An encoder counts turns with a small magnet and a pulse coil, so stray fields must be kept off it by a shield inside its aluminium cover, 20,000 times a year. From the cover's flat ceiling, where a peg 6 mm across and 1.5 mm high marks the axis, a 50 mm circuit board lies 17 to 18.5 mm away, with the coil on its near side and the magnet 20.5 to 22.5 mm away, and wires beside it need 52 mm clear inside the shield; ribs of the cover limit the outside to 56 mm, and the depth to 28 mm. Five 0.9 mm wires leave sideways to a connector centred 12.5 mm from the ceiling.

Soft steel leads the field round the encoder, and a closed cup does it without seams. DC01 sheet of 0.6 mm is drawn, trimmed, pierced and zinc plated.

The cup is 55 mm outside and 53.8 mm inside, which fits between the wires and the ribs. It is 22 mm deep, so its rim reaches about 3.5 mm past the board, and surrounds the coil and 1.5 of the magnet's 2 mm. Such a cup needs a blank of about 88 mm. That is 1.6 times its diameter, so one draw is enough. The inside corner has a 3 mm radius for the same reason.

A 6.2 mm hole in the bottom drops over the peg and centres the cup, which is then bonded to the ceiling. One 12 mm window, centred 12.5 mm from the bottom, faces the connector and lets the wires through. Its edge is tumbled round to protect them.

The model, in OpenSCAD:

```openscad
/* Magnetic shield. A drawn cup, its bottom on z = 0, with a window for the harness, whose edge is tumbled round. */

$fn = 180;

COVER_AT = 131;
BODY_L = 168;
COVER_L = BODY_L - COVER_AT;
COVER_WALL = 2.5;
SIGNAL_AT = 153;
SHIELD_D = 55;
SHIELD_L = 22;
SHIELD_T = 0.6;
SHIELD_R = 3;
SHIELD_WINDOW = 12;
SHIELD_PEG = 6;

COVER_CEILING = COVER_L - COVER_WALL;
SIGNAL_Z = COVER_L - COVER_WALL - (COVER_CEILING - (SIGNAL_AT - COVER_AT));
SHIELD_WINDOW_Z = COVER_CEILING - SIGNAL_Z;

r = SHIELD_D / 2;

// Points of an arc about c, from angle a to angle b.
function arc(c, radius, a, b, steps = 24) =
    [for (i = [0 : steps])
        let (t = a + (b - a) * i / steps)
        c + radius * [cos(t), sin(t)]];

// The half section (r, z) of the cup.
module half_section() {
    bend = [r - SHIELD_T - SHIELD_R, SHIELD_T + SHIELD_R];
    polygon(concat(
        [[SHIELD_PEG / 2 + 0.1, 0]],
        arc(bend, SHIELD_R + SHIELD_T, -90, 0),
        [[r, SHIELD_L], [r - SHIELD_T, SHIELD_L]],
        arc(bend, SHIELD_R, 0, -90),
        [[SHIELD_PEG / 2 + 0.1, SHIELD_T]]
    ));
}

module shield() {
    difference() {
        rotate_extrude() half_section();
        translate([0, 0, SHIELD_WINDOW_Z])
            rotate([-90, 0, 0])
                cylinder(d = SHIELD_WINDOW, h = SHIELD_D);
    }
}

shield();
```
